A padded ankle roller turns on a fixed steel axle. This part closes the axle's free end and keeps the roller on. Datum: the axle's end face.

- Axle: 25.4 mm across, with an M8 thread 18 mm deep in its end.
- The roller's end disc is acetal, 86 mm across with a 25.7 mm bore. Its outer face lies 0.5 mm inside the datum, and the roller has 1 mm of end play in all.
- The roller's soft surface is 128 mm across. Stay at least 15 mm inside it all round, so that a leg meets foam first.
- Side push from the leg: about 100 N, while the roller turns.
- The user's other leg moves close by, so nothing may snag skin or clothing.
- It comes off with a common key for service. Sweat and disinfectant.
- 600 a year.

The cap rubs lightly on a turning disc beside bare legs, so it should be smooth, slippery and free of rust. Acetal turned from rod gives all three without a coating.

At 88 mm it just covers the 86 mm disc, so no turning edge is left open to a leg, and it stays 20 mm inside the roller's soft surface. Its flat back sits on the axle's end face. The axle therefore sets the running gap, and tightening the screw can't pinch the roller.

The cap is 9 mm thick. One M8 countersunk screw holds it, with the head flush in the face. The countersink is about 4.5 mm deep and leaves as much acetal again under it for the clamping load. The outer rim is rounded to 6 mm, so skin and cloth slide over it.

The part in FreeCAD (millimetres):

```python
"""Roller cap. z = 0 is its outer face; its back, which sits on the axle's end face, is at z = -9."""

import FreeCAD as App
import Part
from FreeCAD import Vector

CLEAR, SUNK = {8: 9, 10: 11}, {8: 17.9, 10: 22.4}  # clearance holes, countersunk heads
ROLLER_CAP_D, ROLLER_CAP_T, ROLLER_CAP_R = 88, 9, 6

cap = Part.makeCylinder(ROLLER_CAP_D / 2, ROLLER_CAP_T, Vector(0, 0, -ROLLER_CAP_T))
rim = [e for e in cap.Edges if e.CenterOfMass.z > -0.01]
cap = cap.makeFillet(ROLLER_CAP_R, rim)

hole = Part.makeCylinder(CLEAR[8] / 2, ROLLER_CAP_T + 2, Vector(0, 0, -ROLLER_CAP_T - 1))
# a 90 degree countersink is as deep as its radius
sink = Part.makeCone(SUNK[8] / 2, 0, SUNK[8] / 2, Vector(0, 0, 0), Vector(0, 0, -1))
cap = cap.cut(hole).cut(sink)

result = cap
Part.show(result)
```
